One piece a year: the lever by which a robot's hinge shaft lifts its plough.

The shaft is drawn steel hexagon bar, 13 mm across flats. Take its axis as the datum, x forward and y up, with the plough down. Two lugs on the plough lie against both faces of your lever, and M6 screws pass through all three at (68, 0) and (100, −20). The lugs will follow your thickness, up to 18 mm. The plough turns about the same axis as the shaft.

When the plough is blocked, the drive gives 85 N·m, either way. The plough's back passes 21 mm from the outer screw, so keep clear of it. The lever has to slide onto the shaft during assembly. It works indoors.

The lever takes 85 N·m from a hexagon and hands it to two screws. They are 37.7 mm apart, so as a couple each carries 85 / 0.0377 = 2,250 N, in double shear. The torque then goes to the lugs without a side force on the shaft.

The hexagon sets the thickness. In a 15 mm plate, its six half-flats carry about 100 MPa on average, which 6061-T6 bears. At 8 mm it would be nearly 190 MPa, with higher peaks at the corners.

The outline is laser-cut and drawn tight round a 16 mm radius at the hub and 11 mm at each screw. The outer end stays 10 mm clear of the plough. Bending is about 40 MPa at the hub.

The hub is reamed to 13 mm with a lead-in on both faces, then broached to 13.1 mm across flats, so that it slides on. The screw holes are 6.6 mm.

The part in build123d (millimetres):

```python
"""Crank."""

import math
from build123d import *

def polar(radius, angle):
    return Vector(radius, 0).rotate(Axis.Z, angle)


def heading(vector):
    return math.degrees(math.atan2(vector.Y, vector.X))


LEAD = 0.4
CLEAR = {2: 2.4, 3: 3.4, 4: 4.5, 5: 5.5, 6: 6.6}
HEX_HOLE = 13.1
HEX_PILOT = 13
SIDES = (-1, 1)
CRANK_WIDTH, CRANK_HUB_R, CRANK_END_R = 15, 16, 11
CRANK_SCREWS = (Vector(68, 0), Vector(100, -20))  # two, so that the crank hands its torque straight to the lugs
DOWN = (Align.CENTER, Align.CENTER, Align.MAX)


def facing(point, normal):
    """A place on a face; holes and screws run into it against the normal."""
    return Location(Plane(origin=point, z_dir=normal))


def on_top(points, z):
    return [Location((Vector(point).X, Vector(point).Y, z)) for point in points]


def holes(diameter, places, depth):
    with Locations(*places):
        Cylinder(diameter / 2, depth, align=DOWN, mode=Mode.SUBTRACT)


def through(diameter, points, thickness):
    """Holes through a plate that lies evenly about z = 0."""
    holes(diameter, on_top(points, thickness / 2), thickness)


def mouths(diameter, places, size=LEAD):
    with Locations(*places):
        Cone(diameter / 2, diameter / 2 + size, size, align=DOWN, mode=Mode.SUBTRACT)


def seats(diameter, points, thickness):
    """Reamed holes through a plate, with a lead-in on both faces."""
    through(diameter, points, thickness)
    mouths(diameter, [facing((Vector(p).X, Vector(p).Y, way * thickness / 2), (0, 0, way)) for p in points for way in SIDES])


def wrapped(circles):
    """The outline drawn tight round (centre, radius) circles, listed anticlockwise."""
    circles = [(Vector(centre), radius) for centre, radius in circles]
    pairs = list(zip(circles, circles[1:] + circles[:1]))
    normals = [heading(b - a) - math.degrees(math.acos((ra - rb) / (b - a).length)) for (a, ra), (b, rb) in pairs]
    with BuildSketch() as outline:
        with BuildLine():
            for k, ((a, ra), (b, rb)) in enumerate(pairs):
                CenterArc(a, ra, normals[k - 1], (normals[k] - normals[k - 1]) % 360)
                Line(a + polar(ra, normals[k]), b + polar(rb, normals[k]))
        make_face()
    return outline.sketch


def hexagon(across_flats, z=0):
    with BuildSketch(Plane.XY.offset(z)) as outline:
        RegularPolygon(across_flats / 2, 6, major_radius=False)
    return outline.sketch


with BuildPart() as crank:
    extrude(wrapped([((0, 0), CRANK_HUB_R), *[(screw, CRANK_END_R) for screw in CRANK_SCREWS[::-1]]]), CRANK_WIDTH / 2, both=True)
    seats(HEX_PILOT, [(0, 0)], CRANK_WIDTH)
    extrude(hexagon(HEX_HOLE), CRANK_WIDTH / 2, both=True, mode=Mode.SUBTRACT)
    through(CLEAR[6], CRANK_SCREWS, CRANK_WIDTH)

result = crank.part
```
